At the rear of each rubber track on a small robot, a free-running wheel turns the belt round and keeps it in line.

From the track's mid-plane, with outward positive:

- The belt is 72 mm wide. Its inner face must run on a diameter of 146.8 mm.
- Its guide lugs are 20 mm wide and 9 mm high, on the mid-plane.
- The wheel sits on a bearing sleeve with a knurled seat, 45.08 mm in diameter with teeth that rise 0.5 mm over that, between a lip at −16 mm and a circlip at +13 mm. The sleeve is pressed in from the inward side.

Loads are 750 N upward in a kerb strike and 570 N from the belt. The wheel runs at 150 rpm in water, mud and grit. People stand beside it, so the outward face must have no opening that admits a finger. Low weight is welcome, but there is no money for a mould. 300 a year.

HDPE suits a wheel that runs wet and gritty against rubber: it neither rusts nor needs a coating. Without a mould, I turn it from a slice of rod.

The rim is 146.8 mm in diameter and 56 mm wide, with a groove 22 mm wide and 10 mm deep. That leaves the lugs 1 mm on each side and 1 mm at the tip, close enough to steer the belt.

The web is 29 mm thick and fills the sleeve's seat from lip to circlip. That long seat gives the knurl plastic to bite into. Both sides are recessed to 112 mm diameter, which leaves a rim 17.4 mm thick beside the web. The groove lies wholly over the web.

Six 26 mm holes on an 84 mm circle take out about 80 g. They are milled from the inward side and stop 3 mm short of the outward face, so that face stays closed to fingers. Between neighbouring holes 16 mm of web remains to carry the rim.

The model, in CadQuery:

```python
"""Idler. Its inward face is at z = 0 and the track's mid-plane at z = 28; +Z points outward."""

import math
import cadquery as cq

LEAD_IN = 0.5
TRACK_PITCH = 30
TEETH = 16
BELT_T = 6
PITCH_R = TEETH * TRACK_PITCH / (2 * math.pi)
WHEEL_D = 2 * PITCH_R - BELT_T
LUG_W = 20
LUG_H = 9
GROOVE_W, GROOVE_H = LUG_W + 2, LUG_H + 1
WHEEL_W = 56
IDLER_RECESS_D, IDLER_RECESS, IDLER_WEB = 112, 12, 29
IDLER_HOLES, IDLER_HOLE_D, IDLER_HOLE_PCD, IDLER_SKIN = 6, 26, 84, 3  # blind, so that no finger gets through
SLEEVE_D = 45


def chamfered(corners):
    """The points (diameter, z) of a turned outline; a third number chamfers that corner."""
    points = []
    for k, (d, z, *chamfer_size) in enumerate(corners):
        if not chamfer_size:
            points.append((d, z))
            continue
        for other in (corners[k - 1], corners[(k + 1) % len(corners)]):
            share = chamfer_size[0] / math.hypot((other[0] - d) / 2, other[1] - z)
            points.append((d + (other[0] - d) * share, z + (other[1] - z) * share))
    return points


def half_section(corners):
    """The sketch from which a turned piece is revolved about Z."""
    return cq.Workplane("XZ").polyline([(d / 2, z) for d, z in chamfered(corners)]).close()


def grooved_rim(d, width, edge):
    """The outside of a wheel whose groove guides the track's lugs."""
    near, far = (width - GROOVE_W) / 2, (width + GROOVE_W) / 2
    return [(d, 0, edge), (d, near), (d - 2 * GROOVE_H, near), (d - 2 * GROOVE_H, far), (d, far), (d, width, edge)]


IDLER_SECTION = [
    (SLEEVE_D, IDLER_RECESS, LEAD_IN), (IDLER_RECESS_D, IDLER_RECESS), (IDLER_RECESS_D, 0, 1), *grooved_rim(WHEEL_D, WHEEL_W, 1.5),
    (IDLER_RECESS_D, WHEEL_W, 1), (IDLER_RECESS_D, IDLER_RECESS + IDLER_WEB), (SLEEVE_D, IDLER_RECESS + IDLER_WEB, LEAD_IN),
]

idler = half_section(IDLER_SECTION).revolve(360, (0, 0, 0), (0, 1, 0))
holes = (
    cq.Workplane("XY")
    .polarArray(IDLER_HOLE_PCD / 2, 0, 360, IDLER_HOLES)
    .circle(IDLER_HOLE_D / 2)
    .extrude(IDLER_RECESS + IDLER_WEB - IDLER_SKIN)
)

result = idler.cut(holes)
```
